A powered leg frame holds the wearer's left thigh in a cuff, made to a body scan; two are needed a year. Measure up from the knee axis and inward from the outer strut's centre. The thigh is about 115 x 105 mm at height 130, centred 111 mm inward and 17 mm behind the strut's centre, and 155 x 145 mm at 330, centred 120 mm inward and 39 mm behind it, plus 4 mm of lining.

A steel bracket meets the cuff at height 325, facing 22 degrees outward from straight ahead, with two M4 screws 15 mm apart. A clamp meets it at 106, facing 50 degrees outward, with two M4 screws 14 mm apart. On the inner side a hinge bar has 4 mm rivets at 77 and 148. Three straps at 104, 186 and 262 run from the inner rear to the front, with two 3 mm rivets at each end. The lining is glued in, over the head of a single 3 mm rivet that goes through the wall at 198 on the outer side. The hip drive can press the thigh with about 320 N. A helper must open the cuff by hand.

The cuff has two jobs that pull apart: it must hold the thigh stiffly against 320 N, and it must open by hand. I solve this with wall thickness in one piece. The back and sides are 4 mm thick. The two front flaps thin to 1.2 mm over 20 degrees, and a hand can bend them apart. A separate hinged door would add pins and an edge against the leg.

PA12 printed from powder suits this. It bends without cracking at that thickness and follows the scan without a mould.

The flaps overlap by 15 degrees in front, and one dives 2.2 mm so that it slides under the other. The straps close across this lap.

Bracket and clamp screw into threaded inserts, set in flat pads on the shell. Rivets get pads as well, with a flat inside for each head. On the thin flap the pads build the wall up to 2 mm under the front rivets of the low and middle straps. Those of the top strap lie on the 4 mm wall, where the flat inside cuts deeper and leaves 2 mm too.

CAD program (CadQuery, mm):

```python
"""Thigh cuff left."""

import math
import cadquery as cq

THIGH_CUFF = [(30, -165, -49, -43, 60, 2.1), (130, -177, -45, -43, 76, 2.1), (200, -183, -40, -43, 88, 2.1),
              (265, -191, -36, -42, 104, 2.1), (330, -205, -34, -43, 120, 2.1), (390, -212, -34, -45, 126, 2.1)]
THIGH_LOW = [(-35, 70), (0, 66), (50, 61), (90, 68), (150, 92), (210, 92), (265, 66), (296, 44), (318, 66), (340, 76)]
THIGH_HIGH = [(-35, 310), (-10, 336), (20, 363), (55, 376), (95, 376), (144, 350), (190, 326), (240, 308), (284, 287), (340, 310)]
WALL = 4
LAP_GAP = 1
FLAP, FLAP_GRIP, FLAP_FADE = 1.2, 2, 20  # the fronts of the cuffs are thin, and a hand bends them open; the wall under a rivet there; degrees to the full wall
BOSS_D, RIVET_D, RIVET_SPOT = 11, 3, 6.6
WEB = 2
TAB_W = 34
TAB_PITCH = 16
TAB_LIFT = 2.5
STRAP_LEAD = 8
HIP_PLANE = 22  # the hip drive's middle plane, out from the strut's centre
GEAR_CASE_IN = -42
INNER_PLATE_T = 5
THIGH_TUBE_D = 25
CLAMP_Z = 106
CLAMP_T = 2
BRACKET_Z = 325
BRACKET_T = 4
BAR_T = 3
BAR_EYE = 11
HINGE_X = -171.5
X, Y, Z = cq.Vector(1, 0, 0), cq.Vector(0, 1, 0), cq.Vector(0, 0, 1)


def sin(a):
    return math.sin(math.radians(a))


def cos(a):
    return math.cos(math.radians(a))


def tan(a):
    return math.tan(math.radians(a))


def shift(x, y, z):
    return cq.Location(cq.Vector(x, y, z))


def point_of(place, x=0, y=0, z=0):
    return cq.Vector(*(place * shift(x, y, z)).toTuple()[0])


def way_of(place, way):
    return point_of(place, way.x, way.y, way.z) - point_of(place)


def rod(at, along, d, length, start=0.0):
    return cq.Solid.makeCylinder(d / 2, length - start, at + along * start, along)


class Strip:
    def __init__(self, place, runs, t):
        self.place, self.runs, self.t = place, runs, t  # runs: a flat length, a bend (angle, inner radius), a flat length, ...


def k_factor(radius, t):
    return 0.38 if radius <= t else 0.43 if radius <= 3 * t else 0.5


def allowance(angle, radius, t):
    return math.radians(abs(angle)) * (radius + k_factor(radius, t) * t)


def bend_centre(angle, radius, t):
    return radius + t if angle > 0 else -radius


def past_bend(angle, radius, t):
    """From the end of one flat to the start of the next; a positive angle folds up."""
    centre = bend_centre(angle, radius, t)
    return shift(0, 0, centre) * cq.Location(cq.Vector(0, 0, 0), Y, -angle) * shift(0, 0, -centre)


def flats(strip):
    """Each flat of a strip: where it starts in the blank, its length, and its place."""
    x, place, found = 0, strip.place, []
    for length, bend in zip(strip.runs[::2], [*strip.runs[1::2], None]):
        found.append((x, length, place))
        if bend:
            x, place = x + length + allowance(*bend, strip.t), place * shift(length, 0, 0) * past_bend(*bend, strip.t)
    return found


def blank_length(strip):
    return sum(flats(strip)[-1][:2])


def on(strip, x, y=0.0, z=0.0):
    """The place on a strip's underside of a point in its blank; a negative x counts back from the end."""
    x += blank_length(strip) if x < 0 else 0
    start, _, place = max((f for f in flats(strip) if f[0] <= x), key=lambda f: f[0])
    return place * shift(x - start, y, z)


def strip_through(points, across, t, radius=None):
    """The strip whose underside runs through the points; without a radius its bends are as wide as they can be."""
    points = [cq.Vector(p) for p in points]
    legs = [b - a for a, b in zip(points, points[1:])]
    runs, used = [], 0
    for k, (a, b) in enumerate(zip(legs, legs[1:])):
        angle = round(math.degrees(math.atan2(b.dot(a.cross(across).normalized()), b.dot(a.normalized()))), 2)
        room = min(a.Length - 2 * STRAP_LEAD if k == 0 else a.Length / 2, b.Length - 2 * STRAP_LEAD if k == len(legs) - 2 else b.Length / 2) - 0.6 * t
        inner = radius or max(t, min(400, math.floor(room / tan(abs(angle) / 2) - t * (angle > 0))))
        reach = abs(bend_centre(angle, inner, t)) * tan(abs(angle) / 2)
        runs, used = runs + [a.Length - used - reach, (angle, inner)], reach
    return Strip(cq.Location(cq.Plane(points[0], legs[0], legs[0].cross(across))), runs + [legs[-1].Length - used], t)


def curve(pairs):
    """A smooth function through (x, value) pairs that never overshoots them."""
    xs, vs = zip(*pairs)
    rates = [(b - a) / (q - p) for a, b, p, q in zip(vs, vs[1:], xs, xs[1:])]
    slopes = [rates[0], *(2 * p * q / (p + q) if p * q > 0 else 0 for p, q in zip(rates, rates[1:])), rates[-1]]

    def value(x):
        k = min(max(sum(start <= x for start in xs) - 1, 0), len(rates) - 1)
        h = xs[k + 1] - xs[k]
        t = (x - xs[k]) / h
        return (1 - t) ** 2 * ((1 + 2 * t) * vs[k] + t * h * slopes[k]) + t * t * ((3 - 2 * t) * vs[k + 1] + (t - 1) * h * slopes[k + 1])
    return value


class Skin:
    """The outer face of a shell, through its rows, round a straight middle line."""

    def __init__(self, rows):
        self.sizes = [curve([(r[0], r[k]) for r in rows]) for k in range(1, 6)]
        self.middle = [curve([(r[0], (r[k] + r[k + 1]) / 2) for r in (rows[0], rows[-1])]) for k in (1, 3)]

    def point(self, turn, z, out=0.0):
        (x0, x1, y0, y1, n), (x, y), s, c = [f(z) for f in self.sizes], [f(z) for f in self.middle], sin(turn), cos(turn)
        a, b = x1 - x if s > 0 else x - x0, y - y0 if c > 0 else y1 - y
        u, v = abs(s / a) ** (n - 1) / a, abs(c / b) ** (n - 1) / b
        r = (abs(s / a) ** n + abs(c / b) ** n) ** (-1 / n) + out * math.hypot(u, v) / (u * abs(s) + v * abs(c))
        return cq.Vector(x + r * s, y - r * c, z)

    def seat(self, turn, z, out=0.0):
        """The place on the skin whose z stands square to it."""
        here = self.point(turn, z, out)
        along, up = self.point(turn + 0.1, z, out) - here, self.point(turn, z + 0.1, out) - here
        return cq.Location(cq.Plane(here, along, along.cross(up)))

    def touch(self, way, z):
        """The point at a height where the section looks along a level way."""
        (x0, x1, y0, y1, n), (x, y) = [f(z) for f in self.sizes], [f(z) for f in self.middle]
        a, b, power = (x1 if way.x > 0 else x0) - x, (y1 if way.y > 0 else y0) - y, n / (n - 1)
        reach = ((a * way.x) ** power + (b * way.y) ** power) ** (1 / power)
        return cq.Vector(x + a * (a * way.x / reach) ** (power - 1), y + b * (b * way.y / reach) ** (power - 1), z)

    def band(self, z0, z1):
        return [self.point(turn, z0 + (z1 - z0) * k / 4) for turn in range(-180, 180, 3) for k in range(5)]

    def gap(self, place):
        """How far the skin lies below a place."""
        for step in range(80):
            p = point_of(place, 0, 0, -step / 2)
            x, y = (f(p.z) for f in self.middle)
            q = self.point(math.degrees(math.atan2(p.x - x, y - p.y)), p.z)
            if math.hypot(p.x - x, p.y - y) <= math.hypot(q.x - x, q.y - y):
                return step / 2

    def shell(self, low, high, out, wall, step):
        """The wall between two trim lines, lofted through upright sections; out(turn) lifts or sinks it."""
        first, last, sections = low[0][0], low[-1][0], []
        low, high, count = curve(low), curve(high), max(16, round((last - first) / step))
        for turn in (first + (last - first) * k / count for k in range(count + 1)):
            heights = [low(turn) + (high(turn) - low(turn)) * k / 11 for k in range(12)]
            outer, inner = ([self.point(turn, z, out(turn) - inside * wall(turn, z)) for z in heights] for inside in (0, 1))
            sections.append(cq.Wire.assembleEdges([
                cq.Edge.makeSpline(outer, parameters=list(range(12))), cq.Edge.makeLine(outer[-1], inner[-1]),
                cq.Edge.makeSpline(inner[::-1], parameters=list(range(12))), cq.Edge.makeLine(inner[0], outer[0])]))
        return cq.Solid.makeLoft(sections)


def strip_round(points, normals, lead, tail, t, z, fixed=None, radius=None):
    """A strip drawn tight round points, in a level plane: one flat for each normal (degrees from the front, outward).
    It starts lead before it first touches and ends tail after it last does; fixed gives flats whose distance is set."""
    flat = [(p.x, p.y) for p in points]
    touch = [max(flat, key=lambda p: p[0] * sin(a) - p[1] * cos(a)) for a in normals]
    reach = [(fixed or {}).get(a, x * sin(a) - y * cos(a) + 0.3) for a, (x, y) in zip(normals, touch)]
    corners = [((p * cos(b) - q * cos(a)) / sin(a - b), (p * sin(b) - q * sin(a)) / sin(a - b)) for a, b, p, q in zip(normals, normals[1:], reach, reach[1:])]
    way = 1 if normals[1] > normals[0] else -1

    def end(k, more):
        a, along = normals[k], touch[k][0] * cos(normals[k]) + touch[k][1] * sin(normals[k]) + more * way
        return reach[k] * sin(a) + along * cos(a), along * sin(a) - reach[k] * cos(a)
    return strip_through([(x, y, z) for x, y in (end(0, -lead), *corners, end(-1, tail))], Z * way, t, radius)


class Seat:
    """A flat pad on a shell; kind: "rivet", "screw" (passes through) or "insert"."""

    def __init__(self, place, kind, size, grip=WALL):
        self.place, self.kind, self.size, self.grip = place, kind, size, grip


INSERT_L = 5


def add_seats(body, skin, seats):
    """Pads on the shell in the making, each with its hole, and a flat inside for the rivet's head."""
    pads, cuts = [], []
    for seat in seats:
        place, kind, size, wall = seat.place, seat.kind, seat.size, seat.grip
        at, down, d = point_of(place), way_of(place, Z * -1), BOSS_D + 2 * (size > 3)
        grip = INSERT_L if kind == "insert" else wall
        pads.append(rod(at, down, d, max(grip, skin.gap(place) + 0.75 * wall)))
        cuts.append([rod(at, down, d + 1, 0, -6), rod(at, down, size + {"rivet": 0.2, "screw": 0.5, "insert": 1}[kind], 40, -1)])
        if kind != "insert":
            cuts[-1].append(rod(at, down, RIVET_SPOT + 2 * (size - 3) if kind == "rivet" else d + 2, 40, grip))
    body = body.fuse(*pads).clean()
    for k in range(3):
        if tools := [c[k] for c in cuts if len(c) > k]:
            body = body.cut(*tools).clean()
    return body


THIGH_SKIN = Skin(THIGH_CUFF)


def cuff_strap(skin, z, normals, over=()):
    """Its last tab stands on pads, so that the rivets' heads lie sunk in the cuff's inner face."""
    way = cq.Vector(sin(normals[-1]), -cos(normals[-1]), 0)
    pads = [skin.touch(way, z + side * TAB_W / 2) + way * TAB_LIFT for side in (1, -1)]
    return strip_round(skin.band(z - TAB_W / 2, z + TAB_W / 2) + pads + list(over), normals, STRAP_LEAD, STRAP_LEAD, WEB, z)


def tab_places(strip):
    """Where a strap's two ends lie on the cuff: the inner rear one, then the front one."""
    return on(strip, STRAP_LEAD, 0, WEB), on(strip, -STRAP_LEAD)


def tab_seats(strip):
    return [Seat(place * shift(0, y, 0), "rivet", RIVET_D, grip)
            for place, grip in zip(tab_places(strip), (WALL, FLAP_GRIP)) for y in (-TAB_PITCH / 2, TAB_PITCH / 2)]


UPPER_BAR = strip_through([(-181.5, 0, 162), (-169, 0, 52), (HINGE_X, 0, 24), (HINGE_X, 0, -BAR_EYE)], Y * -1, BAR_T, 6)
UPPER_BAR_RIVETS = (14, 86)
THIGH_STRAPS = {"low": cuff_strap(THIGH_SKIN, 104, (-128, -94, -64, -34, -3), [point_of(on(UPPER_BAR, 42, y, BAR_T)) for y in (-8, 8)]),
                "middle": cuff_strap(THIGH_SKIN, 186, (-116, -88, -60, -32, -3)),
                "top": cuff_strap(THIGH_SKIN, 262, (-100, -70, -40, -10, 20))}
INNER_PLATE_X = HIP_PLANE + GEAR_CASE_IN - INNER_PLATE_T
CUFF_BRACKET = strip_round(THIGH_SKIN.band(BRACKET_Z - 16, BRACKET_Z + 16), (90, 60, 22), -16, 16, BRACKET_T, BRACKET_Z, {90: INNER_PLATE_X - BRACKET_T, 60: -21}, 2 * BRACKET_T)
BRACKET_CUFF_SCREWS = (-9, -24)
CLAMP_FOOT, CLAMP_LOOP, CLAMP_LEG, CLAMP_BEND = 50, 283, 17, 3
CLAMP_LINE = strip_round(THIGH_SKIN.band(CLAMP_Z - 16, CLAMP_Z + 16), (CLAMP_FOOT, 0), -23, 0, CLAMP_T, CLAMP_Z, {0: THIGH_TUBE_D / 2})


def clamp_strip():
    """The band round the thigh tube: a foot on the cuff, a leg, the loop, and a second leg that the screws draw in."""
    start, along = point_of(CLAMP_LINE.place), way_of(CLAMP_LINE.place, X)
    corner = start + along * ((-THIGH_TUBE_D / 2 - start.y) / along.y)
    legs = strip_through([corner - cq.Vector(cos(CLAMP_FOOT), sin(CLAMP_FOOT), 0) * 32, corner, (0, -THIGH_TUBE_D / 2, CLAMP_Z)], Z, CLAMP_T, CLAMP_BEND)
    return Strip(legs.place, [*legs.runs, (-CLAMP_LOOP, THIGH_TUBE_D / 2), 2, (CLAMP_LOOP - 180, CLAMP_BEND), CLAMP_LEG], CLAMP_T)


CUFF_CLAMP = clamp_strip()
CLAMP_CUFF_SCREWS = [(9, -7), (9, 7)]
LINING_RIVET = THIGH_SKIN.seat(75, 198, 2)
THIGH_SEATS = ([Seat(on(UPPER_BAR, x), "rivet", 4) for x in UPPER_BAR_RIVETS] + [Seat(on(CUFF_BRACKET, x), "insert", 4) for x in BRACKET_CUFF_SCREWS]
               + [Seat(on(CUFF_CLAMP, x, y), "insert", 4) for x, y in CLAMP_CUFF_SCREWS] + [Seat(LINING_RIVET, "rivet", RIVET_D)])


def eased(value, start, end):
    share = min(max((value - start) / (end - start), 0), 1)
    return share * share * (3 - 2 * share)


def cuff(skin, low, high, under, back, seats):
    """A stiff back, between the two turns that back(z) gives, and two thin flaps that lap each other in front and open for the limb.
    under: the two turns between which one flap dives beneath the other."""
    def wall(turn, z):
        first, last = back(z)
        return FLAP + (WALL - FLAP) * eased(turn, first - FLAP_FADE, first) * eased(turn, last + FLAP_FADE, last)
    shell = skin.shell(low, high, lambda turn: -(FLAP + LAP_GAP) * eased(turn, *under), wall, 5)
    return cq.Workplane(obj=add_seats(shell, skin, seats))


tabs = [seat for s in THIGH_STRAPS.values() for seat in tab_seats(s)]

result = cuff(THIGH_SKIN, THIGH_LOW, THIGH_HIGH, (288, 322), lambda z: (58 - z / 6.5, 284), THIGH_SEATS + tabs)
```
